This pipe carries paint from the bottom of a pressure tank up to its lid, at up to 4.1 bar, for two spray guns. Datum is the lower face of a threaded boss in the lid. The boss is G1/4 inside; the outlet fitting above leaves the first 14 mm from the datum free. At the bottom a strainer with a G1/4 female thread, 10 mm deep, has its upper end 260 mm below the datum. That height matters, since the strainer hangs just off the floor. A paddle passes 25 mm from the pipe's centreline. Each gun's valve has a 6.5 mm bore, and the pipe must not be tighter than that. Pipe and strainer come off for cleaning with ordinary spanners. Paints are water-borne or contain alcohols, ketones or esters. We build 1,200 tanks a year.

The length has to repeat each time the tube is refitted, so a shoulder sets it and not the thread. The body is 16 mm in diameter, and its upper shoulder seats on the boss. Above it are 12 mm of G1/4 thread, with a 2.5 mm relief at the root so that the shoulder can seat. The whole tube is 282 mm long; the lower 12 mm are threaded for the strainer.

The bore is 8 mm: 50 mm² against 33 mm² for one valve, and straight through for a brush. The relief, 11.2 mm in diameter, still leaves a 1.6 mm wall.

I use 304 stainless, since the piece lives in paint. It is sawn, turned and threaded. Two flats, 14 mm across and 12 mm long, are milled just under the upper shoulder for the spanner. The body clears the paddle by 17 mm.

CAD program (CadQuery, mm):

```python
"""Dip tube. The upper shoulder seats on the boss.

z = 0 is the tube's upper end; the brief's datum, the boss's lower face, lies at z = -12.
"""

import cadquery as cq

G14_D = 13.16  # ISO 228 G1/4

D = 16
BORE = 8
LONG = 282
THREAD = 12
RELIEF = 11.2
RELIEF_LONG = 2.5
AF = 14
FLATS = (-30, -18)

# A male pipe thread with its chamfer at each end
tube = (
    cq.Workplane("XY", origin=(0, 0, -LONG))
    .circle(G14_D / 2)
    .extrude(THREAD)
    .faces(">Z")
    .workplane()
    .circle(D / 2)
    .extrude(LONG - 2 * THREAD)
    .faces(">Z")
    .workplane()
    .circle(RELIEF / 2)
    .extrude(RELIEF_LONG)
    .faces(">Z")
    .workplane()
    .circle(G14_D / 2)
    .extrude(THREAD - RELIEF_LONG)
    .faces("<Z or >Z")
    .edges()
    .chamfer(1)
    .faces(">Z")
    .workplane()
    .hole(BORE)
)

# Two flats for a spanner, square to x.
low, high = FLATS
flats = (
    cq.Workplane("XY", origin=(0, 0, low))
    .pushPoints([(-0.75 * AF, 0), (0.75 * AF, 0)])
    .rect(AF / 2, 2 * AF)
    .extrude(high - low)
)

result = tube.cut(flats)
```
